Design the piece that joins the two cheeks of a breaker's closing mechanism at the top and holds them to the shelf above. Sizes are from the axis of the shelf's hole and from the cheeks' top edge.

- Cheeks: inner faces 56 mm apart, 5 mm thick, with 6.6 mm holes 6 mm ahead of the axis and 37 mm behind it, 5.5 mm down.
- Shelf: 5 mm thick, with a 13 mm hole for one M10 bolt from above. Shims of 0 to 2 mm lie between.
- Two springs, 6 mm outside, push two props down. Their upper ends are 48 mm behind the axis, 23.5 mm to each side and 3 mm down.
- Room: from 27 mm ahead to 59 mm behind. The props swing up to 12 mm below the top edge.
- Load: a jammed closing stroke lifts the mechanism with up to 5100 N. Assume that all of it passes through this piece.
- 600 a year, indoors.

One plate can do all three jobs: space the cheeks, take the shelf's bolt and seat the springs. It is 56 x 70 x 11 mm, laser-cut from 12 mm plate of mild steel S235, as 11 mm is not a stock thickness, then milled to 11 mm, drilled, tapped and blackened.

The thickness lies between two limits. The M6 threads enter the edges at mid-thickness and leave 2.5 mm of steel above and below. The props swing up to 12 mm down, so 11 mm just clears them.

As a beam between the cheeks, the plate sees 5100 / 2 x 28 = 71.4 N m at the M10 hole. The hole lies only 15 mm from the front edge, so the load does not spread evenly over the 70 mm, and only the 30 mm centred on the hole are counted. There (30 - 10) x 11² / 6 = 403 mm³ remain, so the stress is 177 MPa, below the 235 MPa at which S235 yields.

The M10 thread goes right through, so the bolt has the full 11 mm whatever the shims. The M6 threads are blind, 12 mm deep, and stop short of it. Two pockets, 6.5 mm wide and 8 mm deep, keep the springs upright and let them be longer than the gap above the props.

CAD program (OpenSCAD, mm):

```openscad
// Top block.

$fn = 96;
eps = 0.01;

COARSE = 1;     // M6 pitch
TAP_DRILL = 5;  // M6
SHIM = 1;  // shim packs are made up at fitting, from 0 to 2, to take up the welded frame's error
PLATE = 5;
UPPER = 366;
PROP_X = 24.5;
CHEEK_IN = 28;
TOP_BOLT = [0, 109];
TOP_SCREWS = [[103, 354.5], [146, 354.5]];  // y, z
TOP_BLOCK_T = 11;
CHEEK_TOP = UPPER - PLATE - SHIM;
PROP_SPRING_Y = 157;
PROP_SPRING_Z = [333, 357];

y = TOP_BOLT[1];
top = CHEEK_TOP;

// Blind thread from z = 0 up to depth; the tap drill goes three pitches further
// and ends in the drill's point.
module tapped(d, depth) {
    end = depth + 3 * COARSE;
    rotate_extrude()
        polygon([
            [0, -eps],
            [d / 2, -eps],
            [d / 2, depth],
            [TAP_DRILL / 2, depth],
            [TAP_DRILL / 2, end],
            [0, end + 0.3 * TAP_DRILL]
        ]);
}

difference() {
    translate([-CHEEK_IN, -15, -TOP_BLOCK_T])
        cube([2 * CHEEK_IN, 70, TOP_BLOCK_T]);

    translate([0, 0, -TOP_BLOCK_T - eps])
        cylinder(d = 10, h = TOP_BLOCK_T + 2 * eps);

    for (s = [-1, 1]) {
        translate([s * (PROP_X - 1), PROP_SPRING_Y - y, -TOP_BLOCK_T - eps])
            cylinder(d = 6.5, h = PROP_SPRING_Z[1] - top + TOP_BLOCK_T + eps);

        for (p = TOP_SCREWS)
            translate([s * CHEEK_IN, p[0] - y, p[1] - top])
                rotate([0, -90 * s, 0])
                    tapped(6, 12);
    }
}
```
